- Closes a steel socket on top of a breaker's push rod, guides a sliding link, and seats a contact spring.
- Datum: the socket's top face, 34 mm across. Its thread is M25 × 1, usable for 9 mm.
- Link: 12 mm shank, turned to 11.92 mm for running play, on the axis, sliding up to 5.5 mm.
- Above: a coil spring, 30 mm outside and 19.4 mm inside, 40 mm long as fitted. Its upper seat is 46 mm above the datum.
- Below: disc springs 23 × 12.2 mm press up against the plug, from 8 mm under the datum.
- Loads: 1,640 N down from the coil spring; up to 4,500 N upward from the disc springs at each trip.
- At the end of the stroke the coil spring's lower seat enters a 34 mm hole.
- 3,600 a year, 25,000 operations each.

One turned piece does three jobs here, which keeps spring, link and socket on one axis. C45 steel, zinc plated, suits the repeated blows on the thread.

The thread reaches 8 mm down, with a 1.5 mm relief under the flange so that the flange seats fully. With the end chamfer off, about 5.9 mm carries load: 4,500 N over π × 24 × 5.9 × 0.5 = 222 mm² is 20 MPa in shear.

The flange is 6 mm thick, which sets the spring's 40 mm. At 32 mm across it leaves 1 mm all round in the 34 mm hole. It covers the spring except at two spanner flats, 27 mm apart, where the coil overhangs by 1.5 mm.

An 18.5 mm pilot rises 12 mm into the spring to centre it. It also lengthens the link's bore to 26 mm, more than twice the shank's diameter, so the link does not tilt.

CAD program (OpenSCAD, mm):

```openscad
// Socket plug. It guides the link, between the contact spring above and the cushion below.

$fn = 96;

SEAT_PILOT = 18.5;
PLUG_D = 32;
PLUG_T = 6;
PLUG_FLATS = 27;
PLUG_PILOT_H = 12;
PLUG_THREAD = 25;
PLUG_L = 8;
PLUG_RELIEF = [23.4, 1.5];  // root diameter, width
LINK_D = 12;

root = PLUG_RELIEF[0];
relief = PLUG_RELIEF[1];
r = PLUG_THREAD / 2;
top = PLUG_T + PLUG_PILOT_H;

// The arc that rounds an upper outer corner at (u, v).
function rounded(u, v, radius) =
    [for (a = [0 : 7.5 : 90]) [u - radius + radius * cos(a), v - radius + radius * sin(a)]];

// Half the section of the plug, as (r, z).
module profile() {
    polygon([
        [LINK_D / 2, -PLUG_L],
        [r - 0.6, -PLUG_L],
        [r, 0.6 - PLUG_L],
        [r, -relief],
        [root / 2, -relief],
        [root / 2, 0],
        [PLUG_D / 2, 0],
        each rounded(PLUG_D / 2, PLUG_T, 1),
        [SEAT_PILOT / 2, PLUG_T],
        each rounded(SEAT_PILOT / 2, top, 1),
        [LINK_D / 2, top]
    ]);
}

module plug() {
    intersection() {
        rotate_extrude() profile();
        cube([PLUG_FLATS, 2 * PLUG_D, 4 * top], center = true);  // spanner flats
    }
}

plug();
```
